- Seals a small electronics box against the rear of a robot's iron foot, round the hole that the sensor wires pass through.
- Take the centre of that 16 mm wire hole as datum; it runs through both parts.
- The box's flat face is 128 mm wide, centred on the hole, and reaches from 14 mm below it to 11.5 mm above. The foot's face is flat and larger.
- Two M4 screws, 58.5 mm left and right of the hole at its height, pull the box on. The faces end up 0.8 mm apart.
- Nothing else holds the box, so it must sit firmly.
- IP67, 0 to 45 °C, with splashes of oil and coolant.
- Yearly need: 400.

With only two screws, 117 mm apart, the box would rock on rubber alone, so it's clamped on metal. The box's designer is asked to add a plain M4 washer, 9 mm across and 0.8 mm thick, to each screw, between box and foot. The washers set the gap, and the gasket only has to seal. It's of solid NBR, which stands oil.

The sheet is 1 mm thick and is pressed to 0.8 mm, a squeeze of 20 %. Stock M4 washers run from 0.7 to 0.9 mm, though, and the thickest wouldn't squeeze a 0.9 mm sheet at all. So the sheet is ordered to 1 ± 0.1 mm, and washers that measure over 0.8 mm are left out, which keeps the squeeze between 11 and 36 %. The gasket is a ring round the wire hole, 22 mm outside, which keeps it 0.5 mm inside the box's upper edge. The screws pass outside the box's hollow and end in blind holes in the foot, so they need no seal.

The screws couldn't press a gasket over the whole box face, 128 by 25.5 mm, that far. Over some 3,030 mm² the thin rubber has hardly any room to bulge, which makes it about 250 MPa stiff at 60 Shore A, and 20 % would take over 100 kN. Two M4 screws of class 8.8 give about 8 kN, or 2.6 MPa: a squeeze of about 1 %, which leaves the faces 0.99 mm apart and is too little to count on for IP67. The ring is only 3 mm wide and can bulge to both sides, so 20 % takes about 3.4 MPa; over its 179 mm² that's 0.6 kN. The other 7.4 kN clamps the box on its washers, and it takes about 10 N m to tip it about the line of the screws.

The hole is 16 mm, the same as the wire duct. The pressed ring bulges into it by only about 0.4 mm, which leaves the wires their way. An adhesive back holds the ring on the box, round the wire hole, while the box is offered up; after that the squeeze holds it.

It's a flat ring, so a laser cuts it from sheet without any tool.

The model, in build123d:

```python
"""Sensor box gasket, drawn unpressed. Its rear face is adhesive and sticks to the box.

X points to the robot's front and Z up. The origin is on the robot's first axis, level with the foot's underside;
the centre of the wire hole, on the foot's rear face, lies at (-115, 0, 14.5).
"""

import math
from collections import namedtuple
from build123d import *

WAYS = {"+X": (1, 0, 0), "-X": (-1, 0, 0), "+Y": (0, 1, 0), "-Y": (0, -1, 0), "+Z": (0, 0, 1), "-Z": (0, 0, -1)}


def polar(radius, angle, at=(0, 0)):
    return (at[0] + radius * math.cos(math.radians(angle)), at[1] + radius * math.sin(math.radians(angle)))


def ring(pcd, count, start=0, at=(0, 0)):
    return [polar(pcd / 2, start + 360 * k / count, at) for k in range(count)]


def grid(us, vs):
    return [(u, v) for u in us for v in vs]


def corners(*points):
    """The circles that round the corners (u, v, radius) of an anticlockwise polygon."""
    circles = []
    for before, (u, v, r), after in zip(points[-1:] + points[:-1], points, points[1:] + points[:1]):
        a, b = ((Vector(p[0], p[1]) - Vector(u, v)).normalized() for p in (before, after))
        centre = Vector(u, v) + (a + b) * (r / abs(a.cross(b).Z))
        circles.append((centre.X, centre.Y, math.copysign(r, b.cross(a).Z)))
    return circles


def oblong(u0, u1, v0, v1, r):
    return corners((u0, v0, r), (u1, v0, r), (u1, v1, r), (u0, v1, r))


SENSOR_H = 127
J2_X = 50
J2_Z = 457
UPPER_ARM = 440
J4_Z = 35
FOREARM = 420
J2, J3, J4, J5 = (J2_X, J2_Z), (0, UPPER_ARM), (0, J4_Z), (FOREARM, 0)
COVER_WALL = 2.5
GASKET_T, GASKET_GAP = 1, 0.8  # rubber under small or thick metal plates
COVER_GAP = 1
CLEARANCE = {3: 3.4, 4: 4.5, 5: 5.5, 6: 6.6, 8: 9, 10: 11}
CAP = "ISO4762"
BUTTON = "ISO7380"
HEX = "ISO4017"
Motor = namedtuple("Motor", "frame corner_d body_d pilot_d pcd screw flange_t shaft_d shaft_l rotor_d stator_l brake_l encoder_d encoder_l plug")
MOTOR_400 = Motor(60, 80, 60, 50, 70, 5, 7, 14, 25, 32, 54, 28, 50, 20, "Mini-Fit 2x2")
MOTOR_FLAT = Motor(80, 102, 80, 70, 90, 5, 8, 14, 25, 50, 36, 24, 38, 10, "lead")
MOTOR_100 = Motor(40, 51, 38, 30, 45, 3, 5, 8, 15, 21, 38, 22, 38, 10, "Micro-Fit 2x2")
Gear = namedtuple("Gear", "axis start sense length outer_d race_d pitch_d race_at roller hub_d bore_d wall", defaults=[3])
J1_GEAR = Gear("Z", 270, 1, 36, 140, 110, 80, 23, 4, 42, 34)
J2_GEAR = Gear("Y", 22, 1, 54, 112, 84, 80, 45, 3, 32, 14)
J3_GEAR = Gear("Y", 85, -1, 37, 86, 70, 63, 27, 3, 14, 0)
J4_GEAR = Gear("X", 62, 1, 32, 80, 60, 43, 20, 2.5, 25, 19)
J5_GEAR = Gear("Y", 24.5, 1, 17, 76, 55, 43, 11, 1.2, 8, 0)
J6_GEAR = Gear("X", 49, 1, 22, 70, 52, 43, 17, 1.5, 13, 8, 5.5)
J1_TOP, J2_OUT, J3_OUT, J4_OUT, J5_TOP, J6_OUT = (g.start + g.sense * g.length for g in (J1_GEAR, J2_GEAR, J3_GEAR, J4_GEAR, J5_GEAR, J6_GEAR))
J1_RING_Z, J4_RING_X, J5_RING_Y, J5_PCD = 286, 76, 33, 69
CAM_FLOOR = {2: 3, 6: 2}
J1_MOTOR, J3_MOTOR, J4_MOTOR, J5_MOTOR = (0, -50.9), (-19, 266), (0, J4_Z - 40.5), (246, 0)
J1_MOTOR_Z, J3_MOTOR_Y, J4_MOTOR_X, J5_MOTOR_Y = 231, 83, 27, 35
MOTOR_PLATE_T, SMALL_PLATE_T, BELT_TAKE_UP = 5, 3, 2
TUBE_FLANGE_T = 3
FOOT_PITCH = 176
FOOT_H = 28
FOOT_REAR = -115
SENSING_Z = 70
SENSING_TOP = 90
DUCT_D = 16
GASKET_D = 22  # a narrow ring, which two M4 screws can press
DUCT_Z = 14.5
BOX_REAR, BOX_FRONT, BOX_HALF, BOX_BOTTOM, BOX_TOP, BOX_EAR, BOX_EAR_T = -172, FOOT_REAR - GASKET_GAP, 48, 0.5, 26, 64, 5
BOARD_X = -144
BOARD_Z = 10
BOARD_T = 1.6
BOARD_HOLES = grid([-12, 12], [-38.5, 38.5])
BOX_LID_T = 3
BASE_FOOT_Z = 143
BASE_PITCH = 155
BASE_REAR = -100
PANEL_T = 5
BATTERY_LID_T = 3
BATTERY_Y = 89
BATTERY_Z = 209
DECK_Z = 261
J1_PCD = 130
DOG_T = 4
SLIDER_ANGLE = 30
KEEPER_Z = 266.8
KEEPER_T = 3
KEEPER_SCREW_R = 73.7
CONNECTOR_Z = 208
EARTH_STUD = (-34, 139)
PANEL_X = BASE_REAR - GASKET_GAP - PANEL_T
BATTERY_SEAT = 85
BATTERY_FLANGE_T = 2
CHEEK_SEAM = 97
CHEEK_OUT = 117.5
CAP_T = 3
CAP_PCD = 91
CHEEK_WEB_Y = 88
CAP_Y = CHEEK_OUT - CAP_T - 1.6
CHEEK_FLOOR = -84
TRUNNION_PCD = 78
TRUNNION_FLANGE_T = 4
BUSH_FLANGE_T = 5
STOP_R = 53
STOP_ANGLE = 282
STOP_SEAT = -87.5
STOP_HEAD_T = 6
STOP_HEAD_ARC = 21
ARM_SPLIT = -38
FORK_SEAM = 93
FORK_SCREWS = [polar(46, a, J3) for a in (-5, 80, 165)] + [(-57.3, 270), (28.3, 270), (-18.5, 223.5)]
J2_WEB_Y = 13
J3_WEB_Y = 91
SUPPORT_FLOOR = -80
ELBOW_SEAM, ELBOW_TILT = -51, 15
ELBOW_BACK = Rot(0, ELBOW_TILT, 0)
ELBOW_WEB_Y = 41
ELBOW_WEB_X = 55
FOREARM_ROOT = 175
FOREARM_LEFT = J5_TOP
FOREARM_RIGHT = -40
ROOT_FLANGE_T = 8
CHANNEL_Y = -37
TRUNNION_FACE = -24
COIL_FLOOR = -29
TOOL_Z = 47.5
VALVE_X = 297
TOOL_PLATE_T = 3
WRIST_HALF = 24.5
BRACKET_T = 2
BRACKET_REACH = 18
BRACKET_HOLE = 44
Clamp = namedtuple("Clamp", "name bore wall width screw reach")
TRUNK_CLAMP, ARM_CLAMP, LEAD_CLAMP = Clamp("Trunk clamp", 12, 1.5, 10, 4, 12), Clamp("Arm clamp", 9.5, 1.5, 10, 4, 10.5), Clamp("Lead clamp", 4.4, 1, 6, 3, 6.3)
CLAMP_TAB = 1.5
EARTH_WASHER = (4.3, 8, 0.5)  # DIN 6798 A, pressed flat: its teeth bite the bare seat under each earth lug
J1_BRACKET, J4_BRACKET = (-38, -26), (BRACKET_REACH + ARM_CLAMP.bore / 2 + ARM_CLAMP.wall, J4_Z + ARM_CLAMP.reach)
Hold = namedtuple("Hold", "clamp body way level at turn")
HOLDS = {"base": Hold(TRUNK_CLAMP, "base", "-X", J1_BRACKET[0] - BRACKET_REACH, (J1_BRACKET[1], J1_MOTOR_Z - BRACKET_HOLE), 0),
         "cheek": Hold(TRUNK_CLAMP, "turret", "-Y", CHEEK_FLOOR - 5, (-2, 391), -24),
         "waist": Hold(TRUNK_CLAMP, "upper arm", "-Y", -52, (-42, 245), 0),
         "fork": Hold(ARM_CLAMP, "upper arm", "-Y", SUPPORT_FLOOR, (-24, 338), 0),
         "elbow": Hold(ARM_CLAMP, "elbow", "-Y", J4_BRACKET[0] - BRACKET_REACH, (J4_MOTOR_X - BRACKET_HOLE, J4_BRACKET[1]), -90),
         "belly": Hold(ARM_CLAMP, "forearm", "-Y", 13, (281, -23), -90),
         "shank": Hold(LEAD_CLAMP, "upper arm", "-Y", 56, (-22, 150), 0),
         "nose": Hold(LEAD_CLAMP, "forearm", "-Y", CHANNEL_Y, (360, -4), 105),
         "wrist": Hold(LEAD_CLAMP, "wrist", "-Y", COIL_FLOOR, (0, -9.2), -90)}
Screws = namedtuple("Screws", "body standard d length way head face points frame", defaults=[Location()])


def square(pitch):
    return grid([-pitch / 2, pitch / 2], [-pitch / 2, pitch / 2])


def motor_screws(body, motor, length, way, face, at):
    return Screws(body, CAP, motor.screw, length, way, face + sum(WAYS[way]) * motor.flange_t, face, ring(motor.pcd, 4, 45, at))


def earth_screw(body, way, face, at, length=8):
    return Screws(body, BUTTON, 4, length, way, face + sum(WAYS[way]) * EARTH_WASHER[2], face, [at])


def cam_screw(k, standard, d, length, way, shaft_end):
    return Screws(f"J{k} rotor", standard, d, length, way, shaft_end + CAM_FLOOR[k], shaft_end, [(0, 0)])


FOREARM_SCREWS = grid([194, 307], [-36, 36]) + [polar(33.5, a, J5) for a in (-90, 0, 90)]
J1_OUTPUT_HOLES = ring(J1_PCD, 12, 165 + SLIDER_ANGLE)
SCREWS = {
    "Pedestal bolt": Screws("base", HEX, 10, 40, "+Z", FOOT_H - 1.6, 0, square(FOOT_PITCH)),
    "Sensing ring screw": Screws("base", CAP, 8, 35, "+Z", SENSING_TOP, SENSING_Z, ring(153, 4, 33) + ring(153, 4, 57)),
    "Sensing hub screw": Screws("base", CAP, 8, 35, "+Z", SENSING_TOP + 22, SENSING_TOP, ring(48, 8, 22.5)),
    "Sensor box screw": Screws("base", CAP, 4, 12, "-X", BOX_FRONT - BOX_EAR_T, FOOT_REAR, grid([-58.5, 58.5], [DUCT_Z])),
    "Board screw": Screws("base", BUTTON, 3, 6, "+Z", BOARD_Z + BOARD_T, BOARD_Z, [(BOARD_X + x, y) for x, y in BOARD_HOLES]),
    "Sensor lid screw": Screws("base", BUTTON, 3, 8, "+Z", BOX_TOP + BOX_LID_T, BOX_TOP, grid([BOX_REAR + 4.2, BOX_FRONT - 4.2], [4.2 - BOX_HALF, BOX_HALF - 4.2])),
    "Base bolt": Screws("base", CAP, 10, 35, "+Z", BASE_FOOT_Z - 1.6, SENSOR_H, square(BASE_PITCH)),
    "Connector plate screw": Screws("base", BUTTON, 4, 12, "-X", PANEL_X, BASE_REAR, grid([-50.5, 50.5], [153, CONNECTOR_Z, 264])),
    "Connector screw": Screws("base", BUTTON, 4, 10, "-X", PANEL_X - 5, PANEL_X, grid([-16, 16], [CONNECTOR_Z - 51.5, CONNECTOR_Z + 51.5])),
    "Earth screw": earth_screw("base", "-X", BASE_REAR, EARTH_STUD, 10),
    "Plate earth screw": earth_screw("base", "+X", PANEL_X + PANEL_T, (-33, 244), 6),
    "Battery box screw": Screws("base", BUTTON, 3, 8, "+Y", BATTERY_SEAT + BATTERY_FLANGE_T, BATTERY_SEAT, grid([0], [BATTERY_Z - 34, BATTERY_Z + 34])),
    "Battery lid screw": Screws("base", BUTTON, 4, 10, "+Y", BATTERY_Y + BATTERY_LID_T, BATTERY_Y, grid([-34, 34], [165, 253])),
    "J1 deck screw": Screws("base", CAP, 5, 20, "-Z", DECK_Z, J1_GEAR.start, ring(98, 12, 15)),
    "J1 keeper screw": Screws("base", BUTTON, 3, 8, "+Z", KEEPER_Z + KEEPER_T, KEEPER_Z, [polar(KEEPER_SCREW_R, SLIDER_ANGLE + 25 * k) for k in range(-2, 3)]),
    "J1 motor screw": motor_screws("base", MOTOR_400, 12, "-Z", J1_MOTOR_Z, J1_MOTOR),
    "J1 plate screw": Screws("base", CAP, 5, 16, "-Z", J1_MOTOR_Z, J1_MOTOR_Z + MOTOR_PLATE_T, [(-42, -55), (42, -55), (-58, -38), (58, -38)]),
    "Base bracket screw": Screws("base", BUTTON, 4, 6, "-Z", J1_MOTOR_Z - BRACKET_T, J1_MOTOR_Z, [J1_BRACKET]),
    "Base earth screw": earth_screw("base", "-X", BASE_REAR + 8, (-36, 167)),
    "J1 output screw": Screws("turret", CAP, 5, 30, "-Z", J1_RING_Z, J1_TOP, J1_OUTPUT_HOLES[2:]),
    "J1 dog screw": Screws("turret", CAP, 5, 35, "-Z", J1_RING_Z - DOG_T, J1_TOP, J1_OUTPUT_HOLES[:2]),
    "J1 tube screw": Screws("turret", BUTTON, 4, 8, "+Z", J1_TOP + TUBE_FLANGE_T, J1_TOP, ring(49, 3)),
    "J2 output screw": Screws("turret", CAP, 6, 25, "+Y", CHEEK_WEB_Y + BUSH_FLANGE_T, J2_OUT, ring(68, 12, 15, J2)),
    "J2 cap screw": Screws("turret", BUTTON, 3, 8, "+Y", CAP_Y + CAP_T, CAP_Y, ring(CAP_PCD, 4, 45, J2)),
    "J2 trunnion screw": Screws("turret", BUTTON, 4, 10, "-Y", CHEEK_FLOOR - TRUNNION_FLANGE_T, CHEEK_FLOOR, ring(TRUNNION_PCD, 6, 30, J2)),
    "J2 stop screw": Screws("turret", CAP, 5, 16, "-Y", STOP_SEAT - STOP_HEAD_T, STOP_SEAT, [polar(STOP_R, STOP_ANGLE + s * STOP_HEAD_ARC, J2) for s in (-1, 1)]),
    "Turret earth screw": earth_screw("turret", "-Y", CHEEK_FLOOR, (-4, 440), 6),
    "Turret cover screw": Screws("turret", CAP, 4, 10, "-Y", -CHEEK_SEAM - COVER_GAP - COVER_WALL, -CHEEK_SEAM, [polar(58, 116, J2), polar(58, 22, J2), (66, 374), (-37, 388)]),
    "J2 gear screw": Screws("upper arm", CAP, 5, 20, "-Y", J2_WEB_Y, J2_GEAR.start, ring(103, 4) + ring(103, 4, 20) + ring(103, 4, -20)),
    "J2 motor screw": motor_screws("upper arm", MOTOR_FLAT, 16, "-Y", J2_GEAR.start, (0, 0)),
    "J2 cam screw": cam_screw(2, CAP, 5, 12, "+Y", J2_GEAR.start + MOTOR_FLAT.shaft_l),
    "J3 gear screw": Screws("upper arm", CAP, 4, 12, "+Y", J3_WEB_Y, J3_GEAR.start, ring(75, 12, 5, J3)),
    "J3 motor screw": motor_screws("upper arm", MOTOR_400, 12, "-Y", J3_MOTOR_Y, J3_MOTOR),
    "J3 plate screw": Screws("upper arm", CAP, 4, 12, "+Y", J3_MOTOR_Y + MOTOR_PLATE_T, J3_MOTOR_Y, [(-32, 230), (-4, 230), (-40, 305), (2, 305)]),
    "Support screw": Screws("upper arm", CAP, 5, 20, "-Y", ARM_SPLIT - 8, ARM_SPLIT, [(-56, 200), (22, 200), (-57, 110), (34, 110)]),
    "Fork screw": Screws("upper arm", CAP, 5, 20, "-Y", ARM_SPLIT - 8, ARM_SPLIT, [(-45, 304), (-18, 304)]),
    "Left arm cover screw": Screws("upper arm", CAP, 4, 10, "+Y", FORK_SEAM + COVER_GAP + COVER_WALL, FORK_SEAM, FORK_SCREWS),
    "Right arm cover screw": Screws("upper arm", CAP, 4, 10, "-Y", -FORK_SEAM - COVER_GAP - COVER_WALL, -FORK_SEAM, FORK_SCREWS),
    "J3 output screw": Screws("elbow", CAP, 5, 16, "-Y", ELBOW_WEB_Y, J3_OUT, ring(39, 10)),
    "J4 gear screw": Screws("elbow", CAP, 3, 12, "-X", ELBOW_WEB_X, J4_GEAR.start, ring(53, 12, 15, J4)),
    "J4 motor screw": motor_screws("elbow", MOTOR_100, 8, "-X", J4_MOTOR_X, J4_MOTOR),
    "J4 plate screw": Screws("elbow", CAP, 4, 10, "-X", J4_MOTOR_X, J4_MOTOR_X + SMALL_PLATE_T, grid([-29.5, 29.5], [J4_MOTOR[1] - 1, J4_MOTOR[1] + 9])),
    "Elbow bracket screw": Screws("elbow", BUTTON, 4, 6, "-X", J4_MOTOR_X - BRACKET_T, J4_MOTOR_X, [J4_BRACKET]),
    "Elbow earth screw": earth_screw("elbow", "-X", 5, (29, 68)),
    "Elbow cover screw": Screws("elbow", CAP, 3, 8, "-X", ELBOW_SEAM - COVER_GAP - COVER_WALL, ELBOW_SEAM, grid([-43, 43], [-38, 62]), ELBOW_BACK),
    "J4 output screw": Screws("forearm", CAP, 3, 25, "-X", J4_RING_X, J4_OUT, ring(73, 12)),
    "J4 tube screw": Screws("forearm", BUTTON, 4, 8, "+X", J4_OUT + TUBE_FLANGE_T, J4_OUT, ring(36, 2)),
    "Extension screw": Screws("forearm", CAP, 5, 16, "-X", FOREARM_ROOT - ROOT_FLANGE_T + 1.5, FOREARM_ROOT, grid([-29, 29], [-36, 36])),
    "J5 gear screw": Screws("forearm", CAP, 3, 10, "+Y", J5_RING_Y + 5, J5_RING_Y, ring(J5_PCD, 8, 22.5, J5)),
    "J5 motor screw": motor_screws("forearm", MOTOR_100, 8, "-Y", J5_MOTOR_Y, J5_MOTOR),
    "J5 plate screw": Screws("forearm", CAP, 3, 8, "+Y", J5_MOTOR_Y + SMALL_PLATE_T, J5_MOTOR_Y, grid([J5_MOTOR[0] - 28, J5_MOTOR[0] + 28], [-15, 15])),
    "Forearm earth screw": earth_screw("forearm", "-Y", CHANNEL_Y, (348, -15)),
    "Tool plate screw": Screws("forearm", BUTTON, 3, 8, "+Z", TOOL_Z + TOOL_PLATE_T, TOOL_Z, grid([258.5, 315.5], [-21.5, 21.5])),
    "Valve screw": Screws("forearm", BUTTON, 3, 8, "+Z", TOOL_Z + TOOL_PLATE_T, TOOL_Z, grid([VALVE_X - 7.5, VALVE_X + 7.5], [0])),
    "Left forearm cover screw": Screws("forearm", BUTTON, 3, 8, "+Y", FOREARM_LEFT + COVER_GAP + COVER_WALL, FOREARM_LEFT, FOREARM_SCREWS[:4]),
    "Nose screw": Screws("forearm", BUTTON, 3, 8, "+Y", FOREARM_LEFT + COVER_GAP + COVER_WALL, J5_TOP, FOREARM_SCREWS[4:]),
    "Right forearm cover screw": Screws("forearm", BUTTON, 3, 8, "-Y", FOREARM_RIGHT - COVER_GAP - COVER_WALL, FOREARM_RIGHT, FOREARM_SCREWS),
    "J5 output screw": Screws("wrist", CAP, 3, 40, "-Y", WRIST_HALF - 33, WRIST_HALF, [polar(24.4, s * a) for s in (1, -1) for a in (70, 90, 110)]),
    "J5 trunnion screw": Screws("wrist", BUTTON, 3, 8, "-Y", COIL_FLOOR + 2, TRUNNION_FACE, [polar(16.8, s * a) for s in (1, -1) for a in (55, 125)]),
    "J6 motor screw": motor_screws("wrist", MOTOR_100, 8, "-X", J6_GEAR.start, (0, 0)),
    "J6 cam screw": cam_screw(6, BUTTON, 3, 8, "+X", J6_GEAR.start + MOTOR_100.shaft_l),
    "J6 gear screw": Screws("wrist", CAP, 3, 20, "+X", J6_GEAR.start + 14.5, J6_GEAR.start, ring(62.4, 6)),
    "Flange screw": Screws("flange", CAP, 3, 8, "+X", J6_OUT + 4.2, J6_OUT, [polar(15, a + s * 15) for a in (0, 180, 270) for s in (-1, 1)]),
}
SCREWS |= {f"{name.capitalize()} clamp screw": Screws(h.body, BUTTON, h.clamp.screw, 6, h.way, h.level - CLAMP_TAB, h.level, [h.at]) for name, h in HOLDS.items()}


def outline(circles, inset=0):
    """A face of arcs and tangents round circles (u, v, r), anticlockwise; a negative r is a hollow."""
    rims = [(Vector(u, v), r - inset) for u, v, r in circles]
    if len(rims) == 1:
        return Face(Wire.make_circle(rims[0][1], Plane(rims[0][0])))
    pairs = list(zip(rims, rims[1:] + rims[:1]))
    turns = [math.atan2((b - a).Y, (b - a).X) - math.acos((ra - rb) / (b - a).length) for (a, ra), (b, rb) in pairs]
    edges = []
    for k, ((a, ra), (b, rb)) in enumerate(pairs):
        t0, t1 = turns[k - 1], turns[k]
        sweep_angle = (t1 - t0) % math.tau if ra > 0 else -((t0 - t1) % math.tau)
        n0, middle, n1 = (Vector(math.cos(t), math.sin(t)) for t in (t0, t0 + sweep_angle / 2, t1))
        edges += [Edge.make_three_point_arc(a + n0 * ra, a + middle * ra, a + n1 * ra), Edge.make_line(a + n1 * ra, b + n1 * rb)]
    return Face(Wire(edges))


def level_plane(axis, level):
    """The plane across an axis, with (u, v) = (y, z), (x, z) or (x, y)."""
    return {"X": Plane.YZ.offset(level), "Y": Plane.XZ.offset(-level), "Z": Plane.XY.offset(level)}[axis]


axis = "X"
level = FOOT_REAR - GASKET_T
thickness = GASKET_T
shape = [(0, DUCT_Z, GASKET_D / 2)]
screws = []  # the box's screws pass outside the ring, through washers that set the gap
windows = [[(0, DUCT_Z, DUCT_D / 2)]]
slotted = None

with BuildPart() as plate:
    with BuildSketch(level_plane(axis, level)):
        add(outline(shape))
        for window in windows:
            add(outline(window), mode=Mode.SUBTRACT)
        for s in (SCREWS[name] for name in screws):
            with Locations(*s.points):
                if slotted is None:
                    Circle(CLEARANCE[s.d] / 2, mode=Mode.SUBTRACT)
                else:
                    SlotCenterToCenter(BELT_TAKE_UP, CLEARANCE[s.d], rotation=slotted, mode=Mode.SUBTRACT)
    extrude(amount=thickness, dir=WAYS["+" + axis])

result = plate.part
```
